Design the first reduction gear of a small motor drive. It turns the drive through 90 degrees and passes it on, free on a fixed steel pin 2.0 mm in diameter. Heights are in mm along the pin from the motor's axis.

- Input: 8-tooth pinion, module 0.5, tip diameter 5.3, root diameter 3.2. It points at the pin and lies 4.75 to 9.25 from the pin's axis. Reduce 3:1.
- Output: 32-tooth spur wheel, module 0.5, 20 degrees, shift +0.15, tip diameter 17.45, root diameter 14.75, on a parallel axis 11.25 away, at heights -0.75 to 1.6. Reduce 8:3.
- Thrust faces: housing boss at -5.5, next gear at +3.1.
- A 6.2 shaft sleeve stands on the parallel axis below -0.9.
- Motor stall torque 1.2 mN m; gear speed up to about 1,920 rpm; greased.
- 4,000 a year.

Two sets of teeth must run true to one bore, so I mould the gear in one piece of acetal, which runs on steel with a little grease.

The 3:1 step gives 24 face teeth. They stand on a disc of 14.2 mm diameter, between radii 5.9 and 7.0, within the motor pinion's length. Their roots are wider outward, as the pitch grows. Their tips stop at -1.75 and their roots at -2.8, which leaves 0.15 mm at both ends of the mesh. The disc clears the shaft sleeve by about 1 mm.

The 8:3 step gives a 12-tooth pinion, shifted by +0.4 to thicken its roots. It rises from the disc to 3.0, past the full width of its wheel. Its tooth force at stall is 3.6 / 3 = 1.2 N.

The bore is 2.2 mm, with a lead-in at the foot. A 4.4 mm hub meets the boss, so friction acts at a small radius.

The part in FreeCAD (millimetres):

```python
"""Crown gear. First stage: face teeth for the motor's pinion, with a pinion of its own in the dish."""

import math
import FreeCAD as App
import Part
from FreeCAD import Vector

THRUST_Z = 7.1
MODULE, PRESSURE_ANGLE, BACKLASH = 0.5, 20, 0.04
CROWN_TEETH = 24
CROWN_PINION = (12, 0.4, 1.0, 1.7)
PIN_D = 2.0
GEAR_HUB_D = 4.4
GEAR_PLAY = 0.2
LEAD_IN = 0.25
END_PLAY = 0.1
CROWN_FOOT, CROWN_BACK, CROWN_ROOT, CROWN_TIP = -5.4, -4.0, -2.8, -1.75
CROWN_RING = ((5.9, 1.1, 0.44), (7.0, 1.6, 0.28))  # radius, tooth width at the root and at the tip
SECOND_GEAR_Z = (3.1, 4.5, THRUST_Z - END_PLAY)
ORIGIN, AXIS_Z = Vector(0, 0, 0), Vector(0, 0, 1)


def polar(r, degrees):
    return (r * math.cos(math.radians(degrees)), r * math.sin(math.radians(degrees)))


def section(*points):
    """A half section (radius, height), to be revolved about z."""
    corners = [Vector(r, 0, z) for r, z in points]
    return Part.Face(Part.makePolygon(corners + corners[:1]))


def teeth(gear, z, turned=0.0):
    """Involute spur teeth at height z; one tooth points along +x, or is turned by that share of a pitch."""
    count, shift, addendum, dedendum = gear
    alpha, pitch_r = math.radians(PRESSURE_ANGLE), MODULE * count / 2
    base_r, tip_r, root_r = pitch_r * math.cos(alpha), pitch_r + MODULE * (addendum + shift), pitch_r - MODULE * (dedendum - shift)
    thickness = MODULE * (math.pi / 2 + 2 * shift * math.tan(alpha)) - BACKLASH
    start_r = max(base_r, root_r)
    middle_r = (start_r + tip_r) / 2

    def flank(r, side, middle):
        roll = math.acos(min(1, base_r / r))
        x, y = polar(r, middle + side * math.degrees(thickness / 2 / pitch_r + math.tan(alpha) - alpha - math.tan(roll) + roll))
        return Vector(x, y, z)

    edges = []
    for k in range(count):
        middle = (k + turned) * 360 / count
        if root_r < start_r:
            edges.append(Part.makeLine(flank(root_r, -1, middle), flank(start_r, -1, middle)))
        edges.append(Part.Arc(*(flank(r, -1, middle) for r in (start_r, middle_r, tip_r))).toShape())
        edges.append(Part.makeLine(flank(tip_r, -1, middle), flank(tip_r, 1, middle)))
        edges.append(Part.Arc(*(flank(r, 1, middle) for r in (tip_r, middle_r, start_r))).toShape())
        if root_r < start_r:
            edges.append(Part.makeLine(flank(start_r, 1, middle), flank(root_r, 1, middle)))
        edges.append(Part.makeLine(flank(root_r, 1, middle), flank(root_r, -1, middle + 360 / count)))
    return Part.Face(Part.Wire(edges))


def gear_bore(d, foot):
    """A half section of a bore through a gear, with a lead-in at its foot."""
    return section((0, foot), (d / 2 + LEAD_IN, foot), (d / 2, foot + LEAD_IN), (d / 2, THRUST_Z), (0, THRUST_Z))


crown = section((0, CROWN_FOOT), (GEAR_HUB_D / 2, CROWN_FOOT), (GEAR_HUB_D / 2, CROWN_BACK), (CROWN_RING[1][0] + 0.1, CROWN_BACK), (CROWN_RING[1][0] + 0.1, CROWN_ROOT), (0, CROWN_ROOT)).revolve(ORIGIN, AXIS_Z, 360)

profiles = []
for r, root, tip in CROWN_RING:
    corners = [Vector(r, -root / 2, CROWN_ROOT), Vector(r, root / 2, CROWN_ROOT), Vector(r, tip / 2, CROWN_TIP), Vector(r, -tip / 2, CROWN_TIP)]
    profiles.append(Part.makePolygon(corners + corners[:1]))
tooth = Part.makeLoft(profiles, True, True)
crown = crown.fuse([tooth.rotated(ORIGIN, AXIS_Z, (k + 0.5) * 360 / CROWN_TEETH) for k in range(CROWN_TEETH)]).removeSplitter()

pinion = teeth(CROWN_PINION, CROWN_ROOT).extrude(Vector(0, 0, SECOND_GEAR_Z[0] - END_PLAY - CROWN_ROOT))
crown = crown.fuse(pinion).removeSplitter()
crown = crown.cut(gear_bore(PIN_D + GEAR_PLAY, CROWN_FOOT).revolve(ORIGIN, AXIS_Z, 360)).removeSplitter()

result = crown
Part.show(result)
```
